Users of our benchtop drying oven should find a printed notice on the door, beside the window, where they read it before they open the oven. Please lay out the blank for it.

The door's front is powder-coated sheet steel, 438 x 414 mm, with bends of 2.4 mm outside radius along its edges. The window, 222 x 196 mm, is in the middle. The notice belongs in the upper right: from the door's centre, the flat face there runs from the window's edge at 111 mm to the bend at 216.6 mm, and up to the bend at 204.6 mm. Fully open, at 203°, the door's face rests on the cabinet's front edge, along an upright line 180 mm to the right of the door's centre.

The window's pane may reach 77 °C by estimate, and the door's skin should stay cooler; it is wiped clean now and then. The notice must stay on for the oven's life. 2,000 a year.

The notice has to stay flat on warm painted steel and survive wiping. A self-adhesive PET film does both, and even the pane's 77 °C is within what it stands. It is 0.1 mm thick, so a cloth finds hardly any edge to catch.

The blank is 94 x 131 mm, upright, to use the strip beside the window. Centred 168 mm to the right and 137.5 mm up, it leaves 10 mm to the window and stops 1.6 mm short of the bends at the side and top. Film stuck over a bend would pull itself loose. With the door fully open, the cabinet's edge presses on the film, so its wear there is to be tested.

The corners have a 3 mm radius, because square ones lift first. A steel-rule die cuts the outline.

The part in CadQuery (millimetres):

```python
"""Notice label. The origin is the middle of its adhesive face; y runs up the door, z out of it."""

import cadquery as cq

LABEL_T = 0.1
NOTICE_SIZE = (94, 131)

r = 3

result = (
    cq.Workplane("XY")
    .rect(*NOTICE_SIZE)
    .extrude(LABEL_T)
    .edges("|Z")
    .fillet(r)
)
```
